- Inner half of a multirotor's folding arm: joins the centre frame to the fold fitting. 7,200 a year.
- Places are radii from the aircraft's centre.
- Two clamp rings, bore 38.1, 11 long, centred at 72 and 132. At 72 a 4 mm peg enters from above and another from below, to set the arm's angle.
- The fold fitting's socket, bore 38.25, runs from 262 to a shoulder at 316. Eight 3.2 mm blind rivets hold it, four round the tube at 279 and four at 309, at top, bottom and both sides.
- Electrical plugs fill the space inside radius 60.
- A coiled cable needs a clear bore of 34. A liner at the outer end is made to suit.
- Load: 91 N upward at radius 702.
- Outdoors, wet with farm chemicals; weight matters.

Clamps and socket fix the outside at 38.1 mm; length, wall and material are mine. The tube runs from radius 64, clear of the plugs and just through the inner ring, to the shoulder at 316, so it is 252 long.

The worst bending is at the outer ring's outer face: 91 x 565 = 51 N m. With a 1 mm wall the section modulus is 1,053 mm³ and the stress 49 MPa, far below what 6061-T6 yields at. A 2 mm wall would add about 75 g to each arm for strength that isn't needed. The bore of 36.1 passes the coil.

It is sawn from drawn tube and drilled: eight 3.3 mm holes for the rivets, and two 4.1 mm holes at radius 72 for the pegs. As the pegs set the rotor upright, these must be drilled true to the rivet pattern in one jig. Anodising protects it from the chemicals.

The model, in build123d:

```python
"""Inner tube. It lies along x, which points outward from the fold at radius 329; z is up."""

import math
from build123d import *

CLAMP_R = 102
CLAMP_RING_X = 30
FOLD_R = 329
INNER_D, INNER_WALL, INNER_START = 38.1, 1, 64
ROOT_SEAT = -13
RIVETS_X, RIVET_D = (-50, -20), 3.2
KEY_HOLE = 4.1


def sin(angle):
    return math.sin(math.radians(angle))


def cos(angle):
    return math.cos(math.radians(angle))


def turned(profile, axis=Axis.Z):
    """A profile of (radius, place along the axis), revolved about Z or X."""
    points = [(r, 0, h) if axis == Axis.Z else (h, 0, r) for r, h in profile]
    return Solid.revolve(Face(Wire.make_polygon(points)), 360, axis)


def polar(radius, angle):
    return radius * cos(angle), radius * sin(angle)


def at(place, way=(0, 0, 1), x=None):
    """The place of a piece whose z points that way."""
    return Plane(place, x_dir=x, z_dir=way).location


def hole(place, along, d, depth, **more):
    """A drilled hole; more: tap and tap_depth, pitch, ream, countersink."""
    return {"at": tuple(place), "along": tuple(along), "d": d, "depth": depth, **more}


def drilled(holes):
    """What the drills take out; a thread stands at its major diameter."""
    cuts = []
    for h in holes:
        r, depth = h.get("ream", h["d"]) / 2, h["depth"]
        profile = [(0, -1), (r, -1), (r, depth - 0.6 * r), (0, depth)]
        if "tap" in h:
            profile[1:2] = [(h["tap"] / 2, -1), (h["tap"] / 2, h["tap_depth"]), (r, h["tap_depth"])]
        if "countersink" in h:
            profile[1:2] = [(h["countersink"] / 2, -1), (h["countersink"] / 2, 0), (r, h["countersink"] / 2 - r)]
        cuts.append(turned(profile).moved(at(h["at"], h["along"])))
    return cuts


def rivet_holes(start, depth):
    return [hole((x, *polar(start, a)), (0, *polar(-1, a)), RIVET_D + 0.1, depth) for x in RIVETS_X for a in (0, 90, 180, 270)]


def inner_tube_holes():
    keys = [hole((CLAMP_R - CLAMP_RING_X - FOLD_R, 0, way * INNER_D / 2), (0, 0, -way), KEY_HOLE, 4) for way in (1, -1)]
    return rivet_holes(INNER_D / 2, 4) + keys


with BuildPart() as tube:
    with BuildSketch(Plane.YZ.offset(INNER_START - FOLD_R)):
        Circle(INNER_D / 2)
        Circle(INNER_D / 2 - INNER_WALL, mode=Mode.SUBTRACT)
    extrude(amount=FOLD_R + ROOT_SEAT - INNER_START)
    add(drilled(inner_tube_holes()), mode=Mode.SUBTRACT)

result = tube.part
```
